Design the hub that joins a robot vacuum's soft tyre to its drive shaft; depths run from the tyre's inner side, where the gearbox is. The tyre, of TPE moulded onto the hub, is 70 mm across and 20 wide with a 58.8 mm bore, and the steel shaft, 5.96 mm thick, ends in a head 7 mm across its four flats, with corners on a 9.4 mm circle, between 14.4 and 18.2 deep. Gearbox parts fill the inside out to 26.5 mm radius and 10.1 deep, to 11.5 round the shaft and to 12.5 at a boss 18 mm off the axis, and the wheel floats 0.2 mm toward them; it carries 18 N, 54 N in a drop, 18 N sideways at the tread and 1.12 N m when jammed, on damp floors, 500,000 a year.

The gearbox needs the inside, so the hub is a deep cup, open toward it, with a 3 mm floor at the far side. I mould it in ABS straight round the shaft's head, which saves a joint. The head's flats carry a jam at 1,120 / (4 × 3.8 × 3.14² / 3) = 22 MPa, about half of what ABS bears.

A boss of 6.7 mm radius leaves 2 mm round the head's corners and 2.5 mm over its back, so the wheel can't pull off. It ends at 11.9 deep, 0.4 mm from the bearing, twice the float. Six spokes 1.7 mm thick stiffen the floor against a skid and stop at 13.4, clear of the off-centre boss.

The rim is about 2 mm thick and clears the gearbox by 0.9 mm. Outside it drafts 1° both ways from the middle, where six keys, 0.8 mm high and 40° long, lock the tyre.

CAD program (CadQuery, mm):

```python
"""Wheel hub. z = 0 is the tyre's inner side and +z points to the gearbox, so 10 deep is z = -10."""

import math
import cadquery as cq


def polar(radius, angle):
    return (radius * math.cos(math.radians(angle)), radius * math.sin(math.radians(angle)))


def lean(height, angle):
    return height * math.tan(math.radians(angle))


DRAFT = 1.0
FINE_DRAFT = 0.6  # spokes and the cup's deep wall
LEAD_IN = 0.3
ROOT_FILLET = 0.5
RIM_R = 29.4
TYRE_WIDTH = 20
KEYS, KEY_ARC, KEY_HEIGHT, KEY_WIDTH = 6, 40, 0.8, 3  # they lock the tyre to the rim
RIM_WALL, HUB_VENT_D = 2, 1.6
HUB_FACE, HUB_BOSS_R, SPOKES, SPOKE, SPOKE_Z = 3, 6.7, 6, 1.7, -13.4
SHAFT_D, SHAFT_END, JOURNAL_PLAY, SHAFT_FLOAT = 6, -18.2, 0.04, 0.2
HEAD_D, HEAD_SQUARE, HEAD_Z = 9.4, 7, -14.4  # the hub is moulded round this head
GEAR_SEAT_Z = (-6.8, 5.2)
BUSH_LENGTH = 4.5
REAR_BUSH_Z = GEAR_SEAT_Z[0] - SHAFT_FLOAT
HUB_BOSS_Z = REAR_BUSH_Z - BUSH_LENGTH - 2 * SHAFT_FLOAT


def rim_key():
    inner, outer, half = RIM_R - 1, RIM_R + KEY_HEIGHT, KEY_ARC / 2
    middle = -TYRE_WIDTH / 2
    return (
        cq.Workplane("XY", origin=(0, 0, middle))
        .moveTo(*polar(outer, -half))
        .threePointArc(polar(outer, 0), polar(outer, half))
        .lineTo(*polar(inner, half))
        .threePointArc(polar(inner, 0), polar(inner, -half))
        .close()
        .extrude(KEY_WIDTH / 2, taper=2 * DRAFT)
        .mirror("XY", (0, 0, middle), union=True)
    )


def rim_crown():
    """The rim's outside, which drafts both ways from its middle."""
    edge = RIM_R - lean(TYRE_WIDTH / 2, DRAFT)
    return [
        (edge - LEAD_IN, 0),
        (edge, -LEAD_IN),
        (RIM_R, -TYRE_WIDTH / 2),
        (edge, LEAD_IN - TYRE_WIDTH),
        (edge - LEAD_IN, -TYRE_WIDTH),
    ]


def make_shaft_end():
    """The output shaft's journal and squared head, which stand in the wheel's hub"""
    journal, head = (SHAFT_D - JOURNAL_PLAY) / 2, HEAD_D / 2
    profile = [
        (0, REAR_BUSH_Z),
        (journal, REAR_BUSH_Z),
        (journal, HEAD_Z + LEAD_IN),
        (journal + LEAD_IN, HEAD_Z),
        (head, HEAD_Z),
        (head, SHAFT_END + LEAD_IN),
        (head - LEAD_IN, SHAFT_END),
        (0, SHAFT_END),
    ]
    square = cq.Workplane("XY").box(HEAD_SQUARE, HEAD_SQUARE, 2 * TYRE_WIDTH)
    return cq.Workplane("XZ").polyline(profile).close().revolve().intersect(square)


face, inside = HUB_FACE - TYRE_WIDTH, RIM_R - RIM_WALL
hub = (
    cq.Workplane("XZ")
    .polyline([(0, -TYRE_WIDTH), (0, face), (inside - lean(-face, FINE_DRAFT), face), (inside, 0), *rim_crown()])
    .close()
    .revolve()
    .edges(cq.selectors.NearestToPointSelector((0, 0, face)))
    .fillet(2 * ROOT_FILLET)
)
key = rim_key()
for i in range(KEYS):
    hub = hub.union(key.rotate((0, 0, 0), (0, 0, 1), i * 360 / KEYS))

# Boss and spokes
floor = cq.Workplane("XY", origin=(0, 0, face))
boss = floor.circle(HUB_BOSS_R).extrude(HUB_BOSS_Z - face, taper=DRAFT)
spokes = (
    cq.Workplane("XY", origin=(0, 0, face))
    .polarArray((inside + HUB_BOSS_R) / 2, 0, 360, SPOKES)
    .rect(inside - HUB_BOSS_R + 1.6, SPOKE)
    .extrude(SPOKE_Z - face, taper=FINE_DRAFT)
)
vent = cq.Workplane("XY").circle(HUB_VENT_D / 2).extrude(-2 * TYRE_WIDTH)

result = hub.union(boss).union(spokes).cut(make_shaft_end()).cut(vent)
```
